Two rollers pinch a wire and must turn at equal speed in opposite directions, so each carries one of these gears, ten a year in all. The roller axes stand 20.2 mm apart; each roller has a 20 mm rim, then a 14 mm collar 0.6 mm long, then a ground seat of 12.03 mm diameter and 3.9 mm length for the gear. The pair runs at about 67 rpm, dry and indoors, and passes up to 0.04 N m when the motor stalls.

Equal and opposite rotation at 20.2 mm centres calls for two equal gears of about 20 mm pitch diameter. I choose 40 teeth of module 0.5. The centres are then 0.2 mm wider than nominal, which involute teeth accept, and the 21 mm tips still overlap by 0.8 mm.

Those tips also reach 0.3 mm past the rim of the opposite roller. The collar on the seat keeps them clear of it sideways.

A face of 3 mm fits the seat. At stall the tooth force is 0.04 N m / 10 mm = 4 N, roughly 7 MPa at the tooth root, so brass is ample, and it cuts cleanly. The blank is turned and reamed to 12 mm, then hobbed. It presses onto the seat with 0.03 mm of interference, so there is no key or screw, and over 3 mm of metal remains between bore and tooth root.

The part in CadQuery (millimetres):

```python
"""Roller gear."""

from math import acos, cos, degrees, pi, radians, sin, tan
import cadquery as cq

EDGE = 0.3  # lead-in on every end and bore
MODULE, BACKLASH = 0.5, 0.1
ROLLER_TEETH = 40
GEAR_W = 3
GEAR_SEAT = 12


def toward(point, length, angle):
    return (point[0] + length * cos(radians(angle)), point[1] + length * sin(radians(angle)))


def tip_d(teeth):
    return MODULE * (teeth + 2)


def tooth_gaps(teeth, width):
    """The gaps of a 20 degree involute gear, with a tooth on +x."""
    pitch, press = MODULE * teeth / 2, radians(20)
    base, root, over = pitch * cos(press), pitch - 1.25 * MODULE, tip_d(teeth) / 2 + 0.15
    half = (pi * MODULE / 2 + BACKLASH) / 2 / pitch
    involute = lambda r: tan(a := acos(min(base / r, 1))) - a
    side = lambda r, k: toward((0, 0), r, k * degrees(half + involute(r) - involute(pitch)))
    middle = (2 * base + over) / 3
    gap = (
        cq.Workplane("XY")
        .moveTo(*side(root, -1))
        .lineTo(*side(base, -1))
        .threePointArc(side(middle, -1), side(over, -1))
        .lineTo(*side(over, 1))
        .threePointArc(side(middle, 1), side(base, 1))
        .lineTo(*side(root, 1))
        .close()
        .extrude(width)
        .val()
    )
    return (
        cq.Workplane("XY")
        .polarArray(0, 180 / teeth, 360, teeth)
        .eachpoint(lambda loc: gap.moved(loc))
    )


gear = (
    cq.Workplane("XY")
    .circle(tip_d(ROLLER_TEETH) / 2)
    .circle(GEAR_SEAT / 2)
    .extrude(GEAR_W)
    .edges("%CIRCLE")
    .chamfer(EDGE)
    .cut(tooth_gaps(ROLLER_TEETH, GEAR_W))
)

result = gear
```
